- Lower arm of a swinging frame that keeps stretch film taut. It links an upright pivot post to a film roller.
- Datum: the post's axis, and the top of the fixed plate below.
- Post: 16 mm round, starting 1 mm above the plate, on the flange of its bearing, which is 18 mm across.
- Film roller's shaft: parallel, 96 mm away, with an M5 thread in its end face at height 13. The roller must be removable.
- A moving door plate passes above, with its underside at height 8, and comes no nearer than 30 mm to the post's axis. Nothing but the post and the roller's 12 mm spacer may rise into it.
- The frame swings 30° and must touch neither plate.
- Load: 50 N at the roller, square to the arm.
- 300 a year.

Only 8 mm lie between the two plates. A 5 mm arm leaves 1.5 mm above and below, and 0.5 mm over the bearing's flange, so it is a flat link, laser-cut from S235.

The film roller's screw must not stand out underneath, so its 5.5 mm hole is countersunk from below to 11.2 mm. The arm is still 20.7 mm wide there, which leaves 4.7 mm of steel on each side of the head.

At the other end a 16.2 mm hole fits over the post, to which the arm is welded with a 3 mm fillet, on top only: the door plate doesn't reach that spot, while a weld underneath would jam on the bearing's flange. The arm is 27 mm wide there, enough to leave a ring round the hole.

Strength doesn't govern. Across that hole the load gives 50 × 96 / 480 = 10 MPa.

The part in build123d (millimetres):

```python
"""Dancer foot. z = 0 is its underside, 1.5 above the fixed plate; the post's axis is x = y = 0."""

from build123d import *

CUT = Mode.SUBTRACT
UP = (0, 0, 1)
REAR = (1, 0, 0)
RIGHT = (0, 1, 0)
CLEAR = {3: 3.4, 4: 4.5, 5: 5.5, 6: 6.6, 8: 9, 10: 11, 12: 13}  # clearance holes; tapped holes are drawn at the thread's size
SINK = {5: 11.2, 8: 17.92}  # ISO 10642 heads
END_T = 5
DANCER_ARM = 96
DANCER_PIN_R = 55


def at(point, way=UP, x=None):
    """The place at a point whose z axis looks the given way."""
    return Plane(origin=point, z_dir=way, x_dir=x).location


def boss(d, length, points, way=UP, mode=Mode.ADD):
    """Cylinders that start at the points and run the given way."""
    with Locations(*[at(p, way) for p in points]):
        Cylinder(d / 2, length, align=(Align.CENTER, Align.CENTER, Align.MIN), mode=mode)


def holes(d, depth, points, way=UP):
    boss(d, depth, points, way, CUT)


def countersinks(d, points, way):
    with Locations(*[at(p, way) for p in points]):
        Cone(SINK[d] / 2, 0, SINK[d] / 2, align=(Align.CENTER, Align.CENTER, Align.MIN), mode=CUT)


def outline(*corners):
    """A face through corners (x, y) or (x, y, corner radius)."""
    points = [Vector(c[0], c[1]) for c in corners]
    if sum(a.cross(b).Z for a, b in zip(points, points[1:] + points[:1])) < 0:
        points, corners = points[::-1], corners[::-1]
    face = Face(Wire.make_polygon(points))
    for point, corner in zip(points, corners):
        if len(corner) > 2 and corner[2]:
            face = face.fillet_2d(corner[2], [face.vertices().sort_by_distance(point)[0]])
    return face


def prism(face, start, end, axis=Axis.Z, mode=Mode.ADD):
    """Extrudes a face drawn in (x, y), (x, z) or (y, z) between two stations of the third axis."""
    plane, way = (Plane.XY, UP) if axis == Axis.Z else (Plane.XZ, RIGHT) if axis == Axis.Y else (Plane.YZ, REAR)
    extrude(Pos(Vector(way) * start) * plane.location * face, amount=end - start, dir=way, mode=mode)


outer = 0
way = UP
tail = ()

with BuildPart() as part:
    prism(outline((-14, -14, 13), (DANCER_ARM + 10, -10, 9), (DANCER_ARM + 10, 10, 9), *(tail or [(-14, 14, 13)])), 0, END_T)
    holes(16.2, END_T, [(0, 0, 0)])
    holes(CLEAR[5], END_T, [(DANCER_ARM, 0, 0)])
    countersinks(5, [(DANCER_ARM, 0, outer)], way)
    if tail:
        holes(8.3, END_T, [(0, DANCER_PIN_R, 0)])

result = part.part
```
